- Soft front cover for the foam block that plugs a cable tray at a fire wall. It closes over the cables on the room side, whether the tray is empty or full.
- Datum: centre of the block's front face, which is flat, 360 mm wide and 147 mm high.
- The block carries the cover near its top edge. Everything lower must move freely.
- The tray's sides stand 356 mm apart, centred on the datum, and run out past the cover.
- The housing's front face is 2.75 mm in front of the block. At rest the cover stays behind it; cables may push it out past the housing.
- Cables run square to the block's face, at any height and place across the tray. They are added or pulled several times a year, and the cover must give way and return without tools.
- Dry indoor air, up to 54 °C. It has no sealing duty in a fire, but must not spread flame readily.
- 2,000 a year; other tray widths will follow.

Cables can arrive anywhere across the tray, so the cover has to yield locally and stay shut elsewhere. A flat rubber sheet cut into hanging fingers does that.

**Material.** Chloroprene rubber stays flexible at 54 °C and resists flame better than natural rubber. At 1.5 mm thick it lies 1.25 mm behind the housing's front face; a 3 mm sheet would stand 0.25 mm proud.

**Outline.** The 355 mm width leaves 0.5 mm to each tray side. The 147 mm height matches the block's.

**Fingers.** Thirty-seven slits make 38 fingers at a pitch of 355/38 = 9.3 mm, so a 9 mm cable lifts two at most. The slits run 137 mm up. The 10 mm left uncut joins the fingers and gives 355 × 10 mm = 35.5 cm² of glue for a cover of about 0.1 kg. A 26 mm band would give 92 cm², but would stop cables 16 mm further down. Cables in the top 10 mm still miss the brief. Any band glued to the block's face costs some height, so the lead engineer must say whether these 10 mm can be given up.

**Process.** A steel-rule die cuts the outline and all the slits in one stroke. Each straight slit needs one plain rule. Such a rule parts the rubber but takes none away, so it cannot make a slit 0.8 mm wide. The slits are therefore single cuts. The program draws them 0.1 mm wide, only to part the fingers in the solid; the die's rules stand on their middle lines. The fingers are 9.3 mm wide, and a 9 mm cable lifts two at most.

CAD program (build123d, mm):

```python
"""Skirt."""

from build123d import *

PLAY = 0.5
TRAY_W, TRAY_H = 356, 152
SQUEEZE, TRAY_SQUEEZE = 1, 3.5  # of the foam pads above and below the block, by the block alone and by the tray's height
PAD_Z = TRAY_H / 2 - TRAY_SQUEEZE
BLOCK_H = 2 * (PAD_Z + SQUEEZE)
SKIRT_W, SKIRT_H, SKIRT_T, BAND = TRAY_W - 2 * PLAY, BLOCK_H, 1.5, 10  # the band is left uncut for glue
FINGERS, SLIT = 38, 0.1  # single cuts by plain rules, drawn just wide enough to part the fingers
FINGER_PITCH = SKIRT_W / FINGERS

with BuildPart() as part:
    with BuildSketch():
        Rectangle(SKIRT_W, SKIRT_H)
        with Locations((0, -SKIRT_H / 2)), GridLocations(FINGER_PITCH, 0, FINGERS - 1, 1):
            SlotOverall(2 * (SKIRT_H - BAND), SLIT, rotation=90, mode=Mode.SUBTRACT)
    extrude(amount=SKIRT_T)

result = part.part
```
